- Brings two air supplies from push-in elbows to a cylinder under a spindle's cover: release air at up to 6 bar, seal air at 2 bar.
- Datum: centre of a flat on the cylinder; height is measured outward from it. The flat is 26.7 mm wide across the spindle. It ends 14 mm behind the datum, at a step 1.5 mm high.
- Cylinder's air holes: 8 mm to either side of the centre, across the spindle. Each is sealed by a 5 × 1.5 mm O-ring.
- Cylinder's threads: M3, 5.6 mm deep, 8.5 mm before and behind the centre. The screws are 16 mm long with 5.5 mm heads.
- Elbows: G1/8 hollow bolts with 6.5 mm of thread; bodies 14.5 mm across, which swing above the cover.
- Cover plate: outer face at height 12.7 mm, opening 35 mm across by 32 mm along. A rubber apron beneath it leaves 32.2 × 30.2 mm.
- The cylinder moves 1 mm rearward at every tool change; the cover stays still.
- Needed: 1,500 a year.

The block has to stand out through the cover and still move with the cylinder. At 32 × 28 mm it leaves 1.1 mm before and behind it in the apron, enough for the 1 mm float. Its rear face just meets the step behind the flat, so the length is held to 28 mm +0/−0.2; the screw holes' 0.2 mm of play to each side allows for error in the cylinder's threads. At 17 mm high it puts the elbows' seats 4.3 mm above the cover plate, so they can swing.

The ports are 16 mm apart. That leaves 1.5 mm between the elbow bodies and matches the cylinder's holes, so each air way is a straight 4 mm drilling under its G1/8 thread. The threads have 6.3 mm of metal between them.

Below, the O-ring seats are 8.5 mm across and end 12.25 mm from the centre, inside the flat's 13.3 mm half-width. At 1.15 mm deep they squeeze the 1.5 mm cord by 23%.

The screw heads sit 5.8 mm down, between the elbows. A 16 mm screw then has 4.8 mm in the cylinder's thread without touching bottom.

It is milled from 6061-T6 flat bar, tumbled and anodised.

The model, in build123d:

```python
"""Air block."""

from collections import namedtuple
from math import cos, radians, sin, tan
from build123d import *

SMALL_SEAT = 1.15
PORT_SPAN = 16
BLOCK_W = 32
BLOCK_L = 28
BLOCK_H = 17
BLOCK_SCREW_SPAN = 17


def ring_of(pcd, count, start=0):
    return [(pcd / 2 * cos(a), pcd / 2 * sin(a)) for a in (radians(start + 360 * k / count) for k in range(count))]


def on_front(points, z=0):
    return [Pos(x, y, z) * Rot(180, 0, 0) for x, y in points]


def on_rear(points, z):
    return [Pos(x, y, z) for x, y in points]


PORTS, BLOCK_SCREWS = ring_of(PORT_SPAN, 2), ring_of(BLOCK_SCREW_SPAN, 2, 90)  # seal air, release air
Holes = namedtuple("Holes", "places d depth pitch flat", defaults=(0, False))
POINT = tan(radians(31)) / 2  # length of a drill's point for each mm of its diameter
BLOCK_SINK = 5.8
BLOCK_HOLES = {
    "G1/8 ports": Holes(on_rear(PORTS, BLOCK_H), 9.73, 9, 0.907),  # ISO 228
    "air ways": Holes(on_front(PORTS), 4, 10),
    "O-ring seats": Holes(on_front(PORTS), 8.5, SMALL_SEAT, flat=True),
    "screw holes": Holes(on_rear(BLOCK_SCREWS, BLOCK_H), 3.4, BLOCK_H + 1),
    "counterbores": Holes(on_rear(BLOCK_SCREWS, BLOCK_H), 6, BLOCK_SINK, flat=True)}
CUT = Mode.SUBTRACT
UP = (Align.CENTER, Align.CENTER, Align.MIN)


def rod(d, z0, z1, mode=Mode.ADD):
    with Locations((0, 0, z0)):
        Cylinder(d / 2, z1 - z0, align=UP, mode=mode)


def bore(d, z0, z1):
    rod(d, z0, z1, CUT)


def drill(table):
    for places, d, depth, pitch, flat in table.values():
        core, deep = round(d - pitch, 1), depth + 3 * pitch
        with Locations(*places):
            bore(d, -depth, 0)
            if pitch:
                bore(core, -deep, 0)
            if not flat:
                with Locations(Pos(0, 0, -deep) * Rot(180, 0, 0)):
                    Cone(core / 2, 0, core * POINT, align=UP, mode=CUT)


with BuildPart() as block:
    Box(BLOCK_W, BLOCK_L, BLOCK_H, align=UP)
    fillet(block.edges().filter_by(Axis.Z), 1)
    drill(BLOCK_HOLES)

result = block.part
```
